- A drone's arm folds by hand through 120 degrees about a steel pin. Two of these parts line the arm's ear, one from each face, and also brake the fold by friction.
- Ear: aluminium, 18 mm thick, with a 7.00 mm bore; its outline is 6 mm round the axis.
- Fork round the ear: anodised aluminium, 20.3 mm between its cheeks.
- Pin: 4.96 mm shank, with a 7.96 mm head that bears on the upper part's outer face. The lower part's outer face bears on a cheek.
- Springs press the stack along the pin with 1,500 N, always.
- Friction must hold the unlocked arm against its own weight when the drone lies on its side: 1.7 N m about the pin.
- With the arm locked, each part carries about 430 N across the pin.
- Outdoors, wet at times, never oiled.
- 800 a year.

The part is both a bearing and a brake pad, dry and always loaded. Phosphor bronze runs against steel and anodised aluminium without seizing.

A 10 mm flange, 1 mm thick, is the friction face. Two flanges on the 18 mm ear make 20 mm, which leaves 0.3 mm in the fork. Under the pin's head 1,500 N press on about 30 mm², or 50 MPa; on the cheek the full flange halves that. The two faces rub at mean radii of 3.3 and 3.9 mm, so at a dry friction of 0.2 they hold 1,500 N × 0.2 × 7.2 mm, or 2.2 N m, against the arm's 1.7. Below a friction of 0.16 the arm slips, so the hold is still to be tried wet.

The body is 8 mm long, so two leave 2 mm free in the middle of the ear and can't meet before their flanges seat. It is 7.04 mm across, a 0.04 mm press fit, with a 0.3 mm chamfer to start it. Pressing shrinks the 5 mm bore, so both bushes are reamed again in line once they are in. Across the pin, 430 N on 5 × 9 mm is 10 MPa.

CAD program (FreeCAD, mm):

```python
"""Hinge bush. Its flange is a friction face. The reamer is run through the pair again once they are pressed in."""

import FreeCAD as App
import Part
from FreeCAD import Vector

PIVOT_D = 5
BUSH_D = 7
BUSH_L = 8
BUSH_FLANGE_D = 10
BUSH_FLANGE_T = 1
BUSH_PRESS = 0.04


def half_section(points):
    """The (radius, z) outline of a round piece, ready to revolve."""
    corners = [Vector(x, 0, z) for x, z in points]
    return Part.Face(Part.makePolygon(corners + corners[:1]))


r, bore = (BUSH_D + BUSH_PRESS) / 2, PIVOT_D / 2
section = half_section([(bore, BUSH_FLANGE_T), (BUSH_FLANGE_D / 2, BUSH_FLANGE_T), (BUSH_FLANGE_D / 2, 0), (r, 0),
                        (r, 0.3 - BUSH_L), (r - 0.3, -BUSH_L), (bore, -BUSH_L)])
bush = section.revolve(Vector(0, 0, 0), Vector(0, 0, 1), 360)

result = bush
Part.show(result)
```
